- Covers a lathe's coolant tank, carries its pump and takes in the returning coolant, 25 litres a minute.
- Datum: the middle of the tank's width, and its front outer face.
- Tank: 250 mm wide and 259 mm long outside. Flanges 24 mm wide turn inward along both long sides, with M5 threads 110 mm left and right, 27 and 232 mm back.
- Pump: 3.8 kg, axis on the middle line, 182 mm back. Its flange is 130 mm across; the body below it, up to 96 mm across, hangs into the tank. Four M5 screws come from above on a 115 mm circle, at 45° to the sides. It must lift out with the tank closed.
- Return pipe: 32 mm outside, 28 mm bore, standing on top, 50 mm left and 62 mm back.
- The tank slides out through an opening 254 mm wide.
- 300 are needed each year.

The lid is a flat plate with three jobs, so I laser-cut it from 3 mm DC01 and powder coat it with its pipe.

- **Outline, 250 × 259 mm:** it covers the tank's ends too, and stays within the 254 mm opening.
- **Pump hole, 100 mm:** the body passes with 2 mm all round, so the pump lifts out while the lid stays on.
- **Pump screws:** 3 mm of sheet gives M5 fewer than four turns of thread, and nobody can reach a loose nut inside the tank. The four holes are therefore 6.4 mm, for nuts pressed in from below.
- **Return hole, 28 mm:** it equals the pipe's bore, so the pipe's 2 mm wall stands on the plate and can be welded all round.
- **Strength:** the pump's 37 N lies between flanges 202 mm apart. Across the large hole that gives 37 × 202 / 4 / (159 × 3² / 6) = 8 MPa.

The model, in OpenSCAD:

```openscad
// Tank lid. y = 0 is the inner face of the tank's front, 2 mm behind the brief's datum; z = 0 is the lid's underside.

$fn = 96;

SHEET = 2;
PLATE = 3;
CLEAR_5 = 5.5;
CLINCH_5 = 6.4;
DRAIN_Y = -10;
DRAIN_D = 32;
TANK_Y = -70;
TANK_HALF = 125;
TANK_LONG = 255;
TANK_SCREWS = [for (x = [-110, 110], y = [25, 230]) [x, y]];
TANK_INLET = [-50, DRAIN_Y - TANK_Y];
PUMP_Y = 110;
PUMP_SCREWS = [for (k = [0:3]) 57.5 * [cos(45 + 90 * k), sin(45 + 90 * k)]];

eps = 0.01;

module rect(u0, u1, v0, v1, r) {
    offset(r = r)
        offset(delta = -r)
            translate([u0, v0])
                square([u1 - u0, v1 - v0]);
}

module holes(d, points) {
    for (p = points)
        translate([p[0], p[1], -eps])
            cylinder(d = d, h = PLATE + 2 * eps);
}

pump = [0, PUMP_Y - TANK_Y];

difference() {
    linear_extrude(PLATE)
        rect(-TANK_HALF, TANK_HALF, -SHEET, TANK_LONG + SHEET, 5);
    holes(CLEAR_5, TANK_SCREWS);
    holes(100, [pump]);
    holes(CLINCH_5, [for (p = PUMP_SCREWS) p + pump]);
    holes(DRAIN_D - 4, [TANK_INLET]);
}
```
